Two 10 mm steel side plates carry the rollers of a sheet laminating machine, and three of these ties help to hold them parallel, 720 mm apart between their inner faces. At each end an M12 screw comes through a 13.5 mm hole in the plate, reaches 20 mm past the plate's inner face and pulls the joint up with about 30 kN; at the tightest of the three places a wall's flange passes 23 mm from the tie's axis. The machine's mass is limited, it works in a print hall at 15 to 35 °C, and 360 ties are needed a year.

A tie here is a distance piece: its length sets the gap between the plates, and its square ends set them parallel. Round bar does this with the least work. It is faced at both ends to 720 mm, tapped and painted.

Aluminium 6061-T6 saves mass. A 32 mm bar weighs 804 mm² × 720 mm × 2.7 g/cm³ = 1.6 kg, against 4.5 kg in steel, so three ties save about 9 kg.

The diameter gives the plate a broad seat. Inside the 0.5 mm chamfer and outside the 13.5 mm hole about 612 mm² bear on it: 30,000 / 612 = 49 MPa, low for this alloy. It also passes the wall's flange with 7 mm to spare.

Each M12 hole is 30 mm deep. The screw uses 20 mm of it, or 1.7 diameters, which suits a thread in aluminium, and its tip can't touch bottom.

CAD program (OpenSCAD, mm):

```openscad
// Cross tie.

$fn = 96;

SIDES = [-1, 1];
IN = 360;
TIE_D = 32;
eps = 0.01;

d = TIE_D;
m = 12;
half = IN;

// A shaft along z, centred on the origin; both ends are chamfered.
module shaft(d, half, edge = 0.5) {
    rotate_extrude()
        polygon([
            [0, -half],
            [d / 2 - edge, -half],
            [d / 2, -half + edge],
            [d / 2, half - edge],
            [d / 2 - edge, half],
            [0, half]
        ]);
}

// It is tapped at both ends.
module tapped_shaft(d, half, m) {
    depth = 2.5 * m;
    difference() {
        shaft(d, half);
        for (end = SIDES)
            translate([0, 0, end * (half - depth / 2 + eps / 2)])
                cylinder(d = m, h = depth + eps, center = true);
    }
}

tapped_shaft(d, half, m);
```
